- Hangs a small robot's forearm on its elbow servo.
- Datum: middle of the elbow axis, arm hanging; x sideways, y to the rear, z up.
- Servo: horn faces at x = ±18.5, each with four M2 threads on a 14 mm circle and an M3 centre screw. Its case stands above, its front flat at y = -12.25.
- Forearm: flat top at z = -22.5, 31 wide, from y = -1.5 to 26, with M2 threads at x = ±8, y = 6.75 and 17.75.
- The elbow bends 0 to 115 degrees forward.
- Worst load: the robot leans its whole 26.5 N sideways on the fingertip, 142 mm below the axis.
- Two a robot, 2,000 a year. Dies are not affordable.

The forearm is narrower than the servo with its horns. The cheeks run straight down from the horns to z = -15, then lean in to a 32 mm web. One strip with four folds does it, laser cut from 2 mm 5052-H32.

The web follows the forearm's rearward offset, and that pays at full bend. At 115 degrees its front edge passes the servo case with 5.7 mm to spare. A web centred on the axis would leave 0.5 mm.

Sideways load on the fingertip puts 26.5 N x 120 mm = 3.2 N m into the web. Its ends, 30 mm apart, take 106 N each, 7 mm from the screws. Through the screw holes 22.3 x 2 mm is left, so the stress is about 50 MPa against a yield of 193.

The screw holes to the forearm are 2.6 mm, for folding error.

The model, in build123d:

```python
"""Elbow fork."""

import math
from build123d import *

T = 1.5
THICK = 2.0
M2_CLEAR = 2.2
M2_FREE = 2.6
HORN = 18.5
HORN_CIRCLE = 7
HORN_EYE = 8
HORN_HOLES = [(HORN_CIRCLE, 0), (0, HORN_CIRCLE), (-HORN_CIRCLE, 0), (0, -HORN_CIRCLE)]
ARM_EAR = 11.5
ELBOW_WEB = 22.5
FORE_Y = 12.25
FORE_HALF = 13.75
WRIST_SCREWS = [(s * 8, k * 5.5) for s in (1, -1) for k in (1, -1)]
THROUGH = dict(amount=300, both=True, mode=Mode.SUBTRACT)
PIERCE = dict(amount=THICK, both=True, mode=Mode.SUBTRACT)
TRIM = dict(amount=300, both=True, mode=Mode.INTERSECT)


def side(x=0):
    return Plane.YZ.offset(x)


def front(y=0):
    return Plane.XZ.offset(-y)


def top(z=0):
    return Plane.XY.offset(z)


def ear(x, y, r):
    return x, y, r, "ear"


def outline(plane, *corners):
    """A closed outline: (x, y) is a sharp corner, (x, y, r) a rounded one, and ear(x, y, r) runs round that circle."""
    points, count = [Vector(c[:2]) for c in corners], len(corners)
    turn = math.copysign(1, sum(points[k - 1].cross(points[k]).Z for k in range(count)))

    def toward(k, step):
        """Where the straight line that leaves corner k ends."""
        other = (k + step) % count
        if len(corners[other]) < 4:
            return points[other]
        ray, r = points[k] - points[other], corners[other][2]
        return points[other] + ray.normalized().rotate(Axis.Z, step * turn * math.degrees(math.acos(r / ray.length))) * r

    stations = []
    for k, (p, c) in enumerate(zip(points, corners)):
        if len(c) == 2:
            stations.append([p])
        elif len(c) == 3:
            a, b = (toward(k, -1) - p).normalized(), (toward(k, 1) - p).normalized()
            half = math.radians(a.get_angle(b)) / 2
            stations.append([p + a * c[2] / math.tan(half), p + (a + b).normalized() * c[2] * (1 / math.sin(half) - 1), p + b * c[2] / math.tan(half)])
        else:
            a, b = toward(k - 1, 1), toward((k + 1) % count, -1)
            stations.append([a, p + (b - a).normalized().rotate(Axis.Z, -90 * turn) * c[2], b])
    with BuildSketch() as sketch:
        with BuildLine():
            for before, here in zip(stations[-1:] + stations, stations):
                if (here[0] - before[-1]).length > 1e-6:
                    Line(before[-1], here[0])
                if len(here) == 3:
                    ThreePointArc(*here)
        make_face()
    face = sketch.face()
    return plane * (face if face.normal_at().Z > 0 else -face)


def mirrored(*corners):
    """The corners of the right half, followed by those of the left."""
    return [*corners, *((-c[0], *c[1:]) for c in reversed(corners))]


def strip(plane, points, t=T):
    """The section of a folded strip. The points lie on its outer face, the metal inside the first bend."""
    p = [Vector(q) for q in points]
    ways = [(b - a).normalized() for a, b in zip(p, p[1:])]
    turns = [math.copysign(1, a.cross(b).Z) for a, b in zip(ways, ways[1:])]
    inward = [w.rotate(Axis.Z, 90 * turns[0]) for w in ways]
    shifts = [inward[0], *((a + b) / (1 + a.dot(b)) for a, b in zip(inward, inward[1:])), inward[-1]]
    radii = [(2 * t, t) if turn == turns[0] else (t, 2 * t) for turn in turns]
    faces = [[(q.X, q.Y, *([radii[k - 1][n]] if 0 < k < len(p) - 1 else [])) for k, q in enumerate(a + s * t * n for a, s in zip(p, shifts))] for n in (0, 1)]
    return outline(plane, *faces[0], *reversed(faces[1]))


def rounds(plane, d, *centres):
    with BuildSketch() as sketch:
        with Locations(*centres):
            Circle(d / 2)
    return plane * sketch.sketch


def horn_holes(plane, x=0, y=0, eye=HORN_EYE, d=M2_CLEAR):
    """The servo horn's face: four M2 on a circle of 14, and room for the centre screw."""
    with BuildSketch() as sketch:
        with Locations((x, y)):
            Circle(eye / 2)
            with Locations(*HORN_HOLES):
                Circle(d / 2)
    return plane * sketch.sketch


y0, y1 = FORE_Y - FORE_HALF, FORE_Y + FORE_HALF
with BuildPart() as fork:
    extrude(strip(front(), mirrored((HORN + THICK, 15), (HORN + THICK, -15), (16, -ELBOW_WEB)), THICK), amount=30, both=True)
    extrude(outline(side(), (y1, -7, 3), ear(0, 0, ARM_EAR), (y0, -13.5), (y0, -ELBOW_WEB - 1), (y1, -ELBOW_WEB - 1)), **TRIM)
    extrude(horn_holes(side()), **THROUGH)
    extrude(rounds(top(-ELBOW_WEB), M2_FREE, *((x, FORE_Y + y) for x, y in WRIST_SCREWS)), **PIERCE)

result = fork.part
```
